The low edges of five glass panes in a roof at 7° need a soft bed on a steel beam, and the dew and seepage that run down under the glass must get past this bed to a gutter. From the beam's downslope face and top, the panes' undersides are 8 mm up and their edges 48 mm beyond the face; the beam's top is flat up to 8 mm before the face and then rounds off, the rails' gaskets end 29 mm before it, and glass stops leave 10 mm free below the top's level outside the face. The bed runs 2465 mm each way from the middle, with rails at ±485, ±1455 and ±2425 mm and panes centred between them, and carries at most about 0.6 N/mm; 900 a year are needed, for outdoor use.

Glass needs a continuous soft support here, while water needs ways through it. I extrude a strip of EPDM, 4930 mm long, and drill the ways afterwards.

A rib 12 mm wide and 8 mm high carries the panes. It stands at the very end of the beam's flat top, which keeps the overhang of the glass short. 0.6 N/mm on 12 mm is only 0.05 MPa, so the rubber hardly gives.

Eleven 20 mm holes, one at each rail and one under the middle of each pane, are wider than the rib and break it fully. Seepage arrives at the rails and dew under the panes, so both find an opening. The base is 35 mm wide and keeps 5 and 10 mm beside each hole, which holds the strip together.

The base is 2 mm thick and reaches 6 mm past the beam's face. Water on it drips clear of the beam's face, though onto the glass stops where these stand below, but what gets down through the holes can still run over the beam's face.

The part in build123d (millimetres):

```python
"""Bed strip. Carries the panes' fourth edge on the low beam. A hole breaks its rib at each rail and under each pane, and lets seepage and dew on to the gutter.
y = 0 is the middle of the rib, 14 before the beam's downslope face, and +y points down the slope; z = 0 is the beam's top."""

from build123d import *

COLUMNS, RAIL_PITCH = 5, 970
RAIL_W = 80
RAIL_X = [(k - COLUMNS / 2) * RAIL_PITCH for k in range(COLUMNS + 1)]
MODULE_X = [x + RAIL_PITCH / 2 for x in RAIL_X[:-1]]
BED_T = 8
FOOT_BED_W = 12
FOOT_BASE = 15
FOOT_DRIP = 20
FOOT_BASE_T = 2
FOOT_WEEP_D = 20


def discs(plane, spots, d):
    with BuildSketch(plane) as outline:
        with Locations(*spots):
            Circle(d / 2)
    return outline.sketch


def polygon(plane, *corners):
    turning = sum(a[0] * b[1] - a[1] * b[0] for a, b in zip(corners, corners[1:] + corners[:1]))
    with BuildSketch(plane) as outline:
        Polygon(*(corners if turning > 0 else corners[::-1]), align=None)
    return outline.sketch


def pocket(outline, depth):
    """Cuts the outline into the piece that is being built, against its plane's normal."""
    extrude(outline, -depth, mode=Mode.SUBTRACT)


def drill(plane, spots, d, depth):
    pocket(discs(plane, spots, d), depth)


def top(z=0):
    """The plane at z that looks up; its axes are x and y."""
    return Plane.XY.offset(z)


def side(x=0):
    """The plane at x that looks to +x; its axes are y and z."""
    return Plane.YZ.offset(x)


def both_halves(half):
    return half + [(-x, z) for x, z in half[::-1]]


BED_STRIP = [(-FOOT_BASE, 0), (FOOT_DRIP, 0), (FOOT_DRIP, FOOT_BASE_T), *both_halves([(FOOT_BED_W / 2, FOOT_BASE_T), (FOOT_BED_W / 2, BED_T)]), (-FOOT_BASE, FOOT_BASE_T)]

with BuildPart() as strip:
    extrude(polygon(side(), *BED_STRIP), RAIL_X[-1] + RAIL_W / 2, both=True)
    drill(top(BED_T), [(x, 0) for x in RAIL_X + MODULE_X], FOOT_WEEP_D, BED_T)

result = strip.part
```
